- Holds three planet gears and is the gearbox's output shaft: 34 Nm peak, 600 rpm. 3,000 a year.
- Zero is the rear face of the rear bearing, plus toward the output.
- Bearings: 25 x 47 x 8 at 0; 25 x 52 x 15 at 36. Lip seal, 25 bore, 52.5 to 57.5.
- Planets: 22.8 across, 16 wide from 13.5, centres 18 from the axis, a 0.5 washer on each face. Each runs on a pin 8 h5 x 25, which must not move. Place within 0.02.
- A sun gear, 15.6 across, enters from the rear to 30.
- Surrounding bore: 56; round the planets it is the ring gear that they mesh with, 56.4 inside its teeth.
- Pinion: bore 20, 37 long, from 61.5, pressed on, with key 6 x 6 x 28 and an M6 end screw. At 86.5 and 21.2 from the axis it takes 1,602 N tangentially, 619 N radially and 568 N axially.

Play between planets and output would show at the pinion, so cage and shaft are one piece. It is turned from 42CrMo4 bar, already quenched and tempered, and the bearing seats are ground.

The cage is 54 mm across, 1 mm clear of the bore all round. Three milled windows, 27.4 x 17.2 mm, let the planets in from the side with 0.1 mm of play at each washer. The metal between the windows ties the two end walls together, so each pin is held at both ends. At peak a pin takes 34 / 3 / 0.018 = 630 N.

The pin holes are reamed in line to 7.98 mm, for 0.02 mm of interference, and end on a floor that sets the pin's depth. A 4 mm vent lets air out.

The weakest section of the shaft is the 19.4 mm groove under the pinion's rear edge. Bending there is 48.6 Nm / 717 mm³ = 68 MPa, low for this steel.

CAD program (CadQuery, mm):

```python
"""Carrier. z runs toward the output, from 0 at the cage's rear face, which is 8.7 in the brief.

A station (..._AT) is counted from the motor's mounting face; the brief's zero is station 41.5.
"""

from math import cos, radians, sin, tan
import cadquery as cq

LEAD = 0.5  # lead-in of seats and spigots
EDGE = 0.3  # broken edge
TIGHT = 0.02  # interference of the planet pins and of the pinion
PITCH = {2: 0.4, 3: 0.5, 4: 0.7, 5: 0.8, 6: 1, 8: 1.25}
CAGE_BEARING, OUTPUT_BEARING = (25, 47, 8), (25, 52, 15)
CAGE_JOURNAL, OUTPUT_JOURNAL = (bore + 0.01 for bore, *_ in (CAGE_BEARING, OUTPUT_BEARING))  # ground to k5
NEEDLES, THRUST_WASHER = (8, 11, 13), (8.1, 13.9, 0.5)
KEY = 6
KEY_DEPTH = 3.5
MODULE = 0.6
SUN_TEETH = 24
PLANET_TEETH = 36
PLANETS = 3
FACE = 16
ORBIT = MODULE * (SUN_TEETH + PLANET_TEETH) / 2
GEARS_AT = 55
CAGE_BEARING_AT = 41.5
OUTPUT_BEARING_AT = 77.5
CAGE_AT, CAGE_END, CAGE_D, CAGE_BORE = 50.2, 76.7, 54, 17
WINDOW_WIDTH, WINDOW_ROUND, WINDOW_FLOOR, WINDOW_PLAY = 27.4, 3.2, 4, 0.1
WINDOW_HEIGHT = FACE + 2 * (THRUST_WASHER[2] + WINDOW_PLAY)
PIN_HOLE = NEEDLES[0] - TIGHT
PIN_LENGTH = 25
PIN_AT = 50.4
PIN_DRILL, PIN_VENT = 7.8, 4
PINION_AT, OUTPUT_D, OUTPUT_SHAFT, OUTPUT_KEY, END_THREAD, END_DRILL = 103, 20, 36, 28, 17, 21
OUTPUT_END = PINION_AT + OUTPUT_SHAFT


def polar(radius, angle):
    return radius * cos(radians(angle)), radius * sin(radians(angle))


def circle_of(diameter, count, start=0):
    return [polar(diameter / 2, start + k * 360 / count) for k in range(count)]


def datum(station, outline):
    """An outline given in stations, measured from a piece's own face."""
    return [(d, z - station, *corner) for d, z, *corner in outline]


PINS = circle_of(2 * ORBIT, PLANETS)
CAGE_SHOULDER = CAGE_BEARING_AT + CAGE_BEARING[2]
SUN_END = GEARS_AT + FACE + 0.5
CAGE_FLOOR, PIN_FLOOR = SUN_END + 1, PIN_AT + PIN_LENGTH
CARRIER_REAR = datum(CAGE_AT, [(CAGE_JOURNAL, CAGE_BEARING_AT, LEAD), (CAGE_JOURNAL, CAGE_SHOULDER), (27.4, CAGE_SHOULDER), (27.4, CAGE_AT), (CAGE_D, CAGE_AT, LEAD)])
CARRIER_FRONT = datum(CAGE_AT, [(OUTPUT_D + TIGHT, OUTPUT_END, 1), (OUTPUT_D + TIGHT, PINION_AT), (OUTPUT_JOURNAL, PINION_AT, LEAD), (OUTPUT_JOURNAL, OUTPUT_BEARING_AT),
                                (31, OUTPUT_BEARING_AT), (31, CAGE_END), (CAGE_D, CAGE_END, LEAD)])
CARRIER_BORE = datum(CAGE_AT, [(CAGE_BORE, CAGE_BEARING_AT, LEAD), (CAGE_BORE, CAGE_FLOOR)])
PIN_SEAT = datum(CAGE_AT, [(PIN_HOLE, CAGE_AT, EDGE), (PIN_HOLE, PIN_FLOOR - 0.5), (PIN_DRILL, PIN_FLOOR - 0.5), (PIN_DRILL, PIN_FLOOR), (PIN_VENT, PIN_FLOOR), (PIN_VENT, CAGE_END)])
CARRIER_GROOVES = [(d, mouth, z0 - CAGE_AT, z1 - CAGE_AT) for d, mouth, z0, z1 in ((24.4, CAGE_BEARING[0], CAGE_SHOULDER - 1.3, CAGE_SHOULDER),
                   (24.4, OUTPUT_BEARING[0], OUTPUT_BEARING_AT, OUTPUT_BEARING_AT + 1.3), (19.4, OUTPUT_D, PINION_AT, PINION_AT + 1.3))]
WINDOW_MIDDLE, OUTPUT_KEY_MIDDLE = GEARS_AT + FACE / 2 - CAGE_AT, PINION_AT + OUTPUT_SHAFT / 2 - CAGE_AT


def half_section(outline):
    """The profile in XZ that a turned outline encloses, its corners chamfered."""
    points = []
    for k, (d, z, *corner) in enumerate(outline):
        here = cq.Vector(d / 2, z)
        if corner:
            for beside in (outline[k - 1], outline[(k + 1) % len(outline)]):
                along = cq.Vector(beside[0] / 2, beside[1]) - here
                points.append(here + along.normalized() * corner[0])
        else:
            points.append(here)
    return cq.Workplane("XZ").polyline(points).close()


def bore_section(outline):
    """What a bore takes away, from its mouth, the first point, inward."""
    (d, z, corner), last = outline[0], outline[-1]
    return half_section([(0, z), (d + 2 * corner, z), (d, z + corner), *outline[1:], (0, last[1])])


def ring_section(inside, outside, z0, z1):
    return half_section([(inside, z0), (outside, z0), (outside, z1), (inside, z1)])


def hole_section(d, depth, thread, length, z):
    """A drilled hole with its 140 degree point; a thread is drawn at its major diameter."""
    return half_section([(p, z - q) for p, q in [(0, 0), (thread, 0), (thread, length), (d, length),
                                                 (d, depth), (0, depth + d / 2 * tan(radians(20)))]])


end = OUTPUT_END - CAGE_AT
turn = (360, (0, 0), (0, 1))
carrier = (
    half_section([(0, CAGE_BEARING_AT - CAGE_AT), *CARRIER_REAR, *CARRIER_FRONT[::-1], (0, end)]).revolve(*turn)
    .cut(bore_section(CARRIER_BORE).revolve(*turn))
    .cut(hole_section(6 - PITCH[6], END_DRILL, 6, END_THREAD, end).revolve(*turn))
)
for floor, mouth, z0, z1 in CARRIER_GROOVES:
    carrier = carrier.cut(ring_section(floor, mouth + 0.1, z0, z1).revolve(*turn))

window = (
    cq.Workplane("YZ", origin=(WINDOW_FLOOR, 0, WINDOW_MIDDLE))
    .rect(WINDOW_WIDTH, WINDOW_HEIGHT)
    .extrude(CAGE_D / 2)
    .edges("|X")
    .fillet(WINDOW_ROUND)
)
for k in range(PLANETS):
    carrier = carrier.cut(window.rotate((0, 0, 0), (0, 0, 1), k * 360 / PLANETS))

pin_seat = bore_section(PIN_SEAT).revolve(*turn)
for x, y in PINS:
    carrier = carrier.cut(pin_seat.translate((x, y, 0)))

keyway = (
    cq.Workplane("YZ", origin=(OUTPUT_D / 2 - KEY_DEPTH, 0, OUTPUT_KEY_MIDDLE))
    .slot2D(OUTPUT_KEY, KEY, 90)
    .extrude(KEY)
)
result = carrier.cut(keyway)
```
